A shelf for the electronics of a spraying drone, under its canopy. Datum: the centre of the four posts that it stands on; x rearward, y to the right.

- The posts have M3 threads, 122 mm apart in x and 164 mm in y.
- Flight controller, 61 x 51 mm, on soft pads at (16, 0).
- Receiver and radio, each 54 x 40 mm, at (16, -54) and (16, 54).
- Power module and bus hub, each 26 x 47 mm, at (-54, -30) and (-54, 34).
- All of these are stuck on with tape and weigh about 220 g together.
- Their leads must drop to the frame below, both between the two rows and behind the rear one.
- A hard landing gives 5 g.
- It comes off often for service. 300 a year.

Tape needs a smooth, flat face and the posts need four holes, so a flat sheet is enough. It is cut by laser from 1.2 mm 7075-T6, 136 x 184 mm, with 3.4 mm holes for the post screws.

Two slots, 14 x 120 mm, let the leads down with their plugs on. One lies at x -26, between the small units and the controller; the other at x 58, behind the rear row. Both are long enough to serve the units side by side, so no lead has to cross another unit.

The rear slot leaves only a 3 mm strip at the edge. Nothing stands on it, but it bends if the deck is picked up there.

At 5 g the units press with 11 N. Even if all of it sat at mid-span on the 64 mm of sheet left beside a slot, the stress would be about 22 MPa.

CAD program (CadQuery, mm):

```python
"""Deck."""

import cadquery as cq

CLEAR = {3: 3.4, 4: 4.5, 5: 5.5, 6: 6.6}
SHEET_T = 1.2
DECK_X, DECK_SIZE, DECK_HOLES = -212, (136, 184), (122, 164)
DECK_SLOTS = [(-238, 0, 14, 120), (-154, 0, 14, 120)]
SIDES = (-1, 1)


def grid(size, x=0):
    return [(x + i * size[0] / 2, j * size[1] / 2) for i in SIDES for j in SIDES]


deck = (
    cq.Workplane("XY")
    .box(*DECK_SIZE, SHEET_T, centered=(True, True, False))
    .edges("|Z")
    .fillet(7)
)
for x, y, length, width in DECK_SLOTS:
    slot = (
        cq.Workplane("XY")
        .center(x - DECK_X, y)
        .slot2D(width, length, 90)
        .extrude(SHEET_T)
    )
    deck = deck.cut(slot)

deck = (
    deck.faces(">Z")
    .workplane(origin=(0, 0, SHEET_T))
    .pushPoints(grid(DECK_HOLES))
    .hole(CLEAR[3])
)

result = deck
```
